Wanted: the heated pressing block of a cap press. It must get from 20 to 200 °C in under 10 minutes on 500 W, and may reach 225 °C.

Datum: crown of its pressing face, at the centre.
- It closes on a padded form of 85 mm radius, 120 mm wide and 80 mm long, with a 1 mm cap between.
- Heat comes from two cartridge heaters, 10 × 70 mm, inserted from the rear and locked.
- Four M5 screws at x ±70, y ±33.5 hold it from above over 8 mm spacers.
- In that gap it also carries a thermal cut-out (two M3 screws 24 mm apart, 9 mm tall), a terminal block (M3, 10 mm tall), a temperature sensor and an earth terminal (M4 each).

The worst pressing load is 2,450 N. We build 2,000 a year.

The pressing face is a hollow of 86 mm radius: the form plus the cap. The block is 152 × 82 mm, so it overlaps the pad all round. Since the section is constant, I extrude it in 6063 aluminium, which spreads heat well, then saw and machine it.

At about 0.94 kg it needs 152 kJ for 180 K: about 5 minutes at 500 W, before losses.

The heaters lie at x ±42, 9 mm above the crown, with about 13 mm of metal between bore and face to even out the heat. The bores are reamed 75 mm deep from the rear, and set screws from above lock the heaters.

The electrical parts are taller than the 8 mm gap. A channel 58 mm wide and 7 mm deep makes room and leaves 12 mm over the crown. There the worst load gives 1,225 × 40 / (82 × 12²/6) = 25 MPa. Hot 6063 holds roughly 35 MPa, so I go no thinner.

CAD program (OpenSCAD, mm):

```openscad
// Platen.

$fn = 96;
eps = 0.01;

PITCH = [[3, 0.5], [4, 0.7], [5, 0.8], [8, 1.25], [10, 1.5], [12, 1.5]];
PAD_R = 85;
CLOTH_T = 1;  // the hollow nests on the pad with a cap between
PLATEN_W = 152;
PLATEN_L = 82;
PLATEN_R = PAD_R + CLOTH_T;
PLATEN_DROP = 34.5;
PLATEN_TOP = 19;
CHANNEL_W = 58;  // wiring channel
CHANNEL_FLOOR = 12;
CHANNEL_THREAD = 8;
HEATER_D = 10;
HEATER_X = 42;
HEATER_H = 9;
HEATER_BORE = 75;
CUTOUT_AT = [-18, -12];
CUTOUT_PITCH = 24;
BLOCK_AT = [17, 8];
SENSOR_AT = [18, -25];
HEAD_EARTH_AT = [-18, 22];
CORNER_PITCH = [140, 67];
CORNER_THREAD = 12.5;
CORNERS = [for (x = [-1, 1], y = [-1, 1]) [x * CORNER_PITCH[0] / 2, y * CORNER_PITCH[1] / 2]];
CUTOUT_SCREWS = [for (s = [-1, 1]) [CUTOUT_AT[0], CUTOUT_AT[1] + s * CUTOUT_PITCH / 2]];

// A hole down from z.
module hole(at, z, d, depth) {
    translate([at[0], at[1], z - depth])
        cylinder(d = d, h = depth + eps);
}

// A blind thread with the room that its tap needs.
module tapped(points, z, d, depth) {
    pitch = lookup(d, PITCH);
    for (p = points) {
        hole(p, z, d, depth);
        hole(p, z, d - pitch, depth + 2 * pitch);
    }
}

module hollow() {
    translate([0, -PLATEN_R])
        circle(r = PLATEN_R, $fn = 360);
}

module channel() {
    translate([-CHANNEL_W / 2, CHANNEL_FLOOR])
        offset(r = 2) offset(delta = -2)
            square([CHANNEL_W, PLATEN_TOP]);
}

module profile() {
    offset(r = 0.5) offset(delta = -0.5)
        difference() {
            translate([-PLATEN_W / 2, -PLATEN_DROP])
                square([PLATEN_W, PLATEN_DROP + PLATEN_TOP]);
            hollow();
            channel();
        }
}

module platen() {
    difference() {
        rotate([90, 0, 0])
            linear_extrude(height = PLATEN_L, center = true)
                profile();

        for (x = [-HEATER_X, HEATER_X]) {
            translate([x, PLATEN_L / 2 + eps, HEATER_H])
                rotate([90, 0, 0])
                    cylinder(d = HEATER_D, h = HEATER_BORE + eps);
        }

        tapped(CORNERS, PLATEN_TOP, 5, CORNER_THREAD);
        for (x = [-HEATER_X, HEATER_X])
            hole([x, 0], PLATEN_TOP, 4, PLATEN_TOP - HEATER_H);

        tapped([each CUTOUT_SCREWS, BLOCK_AT], CHANNEL_FLOOR, 3, CHANNEL_THREAD);
        tapped([SENSOR_AT, HEAD_EARTH_AT], CHANNEL_FLOOR, 4, CHANNEL_THREAD);
    }
}

platen();
```
